While a lathe turret locks, a plunger must keep its cam ring from turning. Design the plunger. Heights are from the lower end of its guide.

- Cam ring: rim at -3 mm, 68 mm from the turret's axis. Notches are 15 mm wide, with straight sides down to -9.5 mm. Play once engaged: about 0.5 degrees either way.
- Torque on the ring: 75 N m at each locking, 184 N m at the motor's peak.
- Guide: 14 mm square hole with 3.5 mm corner radii, from 0 to 23 mm, then a 28.5 mm bore.
- Solenoid: pushes down 7 mm from above; its nose at 45 mm is the upper stop. The plunger needs its own lower stop.
- Return spring: 19.6 mm inside, 18 mm long when lifted, standing at 23 mm.
- Switch: 8 mm diameter, axis at 37 mm, tip 13.6 mm from the plunger's axis. It must respond only to the lowered plunger, at a 0.6 mm gap.
- Gear oil; 500 a year.

At the motor's peak the notch pushes sideways with 184 / 0.065 = 2.8 kN. A round plunger would meet it along a line. This one has a 13.9 mm square blade whose flat takes the force over about 5.9 x 5.6 mm, or 86 MPa. In the 15 mm notch it leaves 0.55 mm a side, which is 0.5 degrees.

The plunger is 47 mm long. Lifted against the solenoid, its tip clears the rim by 1 mm. Lowered, it reaches 6 mm in and stays on the notch's straight sides.

The blade is 32 mm long. Above it the 18 mm round stem forms a shoulder, which lands on the guide after 7 mm and ends the stroke. The stem also fits inside the spring.

The 26 mm head, 4 mm thick, takes the spring's force and is the switch's target. It stands at 34 to 38 mm when lowered and above the switch when lifted.

It is turned from 16MnCr5, the flats are milled, and it is case-hardened against wear in guide and notch.

CAD program (OpenSCAD, mm):

```openscad
// Plunger. Once the motor has braked the disc at its station, the solenoid pushes it into the cam ring, which it holds while the motor turns back to lock.
// The plunger's own heights are from its tip, which is 2 mm below the guide's lower end when lifted and 9 mm below it when lowered. GUIDE_FLOOR is from the guide's lower end.

$fn = 96;
eps = 0.01;

EDGE = 0.5;

SLIDER_D = 136;
STROKE = 7;
PLUNGER_R = SLIDER_D / 2 + 1;
PLUNGER_HEAD = 43;
PLUNGER_L = 47;
PLUNGER_D = 18;
HEAD_D = 26;
GUIDE_R = 71;
GUIDE_FLOOR = 23;
BLADE = [13.9, 13.9, 4];  // width, depth, corner radius
BLADE_L = GUIDE_R + GUIDE_FLOOR + STROKE - PLUNGER_R;

module blade() {
    linear_extrude(BLADE_L + eps)
        offset(r = BLADE[2])
            square([BLADE[0] - 2 * BLADE[2], BLADE[1] - 2 * BLADE[2]], center = true);
}

// The round shaft above the blade, and its head with chamfered edges
module shaft() {
    rotate_extrude()
        polygon([
            [0, BLADE_L],
            [PLUNGER_D / 2, BLADE_L],
            [PLUNGER_D / 2, PLUNGER_HEAD],
            [HEAD_D / 2 - EDGE, PLUNGER_HEAD],
            [HEAD_D / 2, PLUNGER_HEAD + EDGE],
            [HEAD_D / 2, PLUNGER_L - EDGE],
            [HEAD_D / 2 - EDGE, PLUNGER_L],
            [0, PLUNGER_L]
        ]);
}

union() {
    blade();
    shaft();
}
```
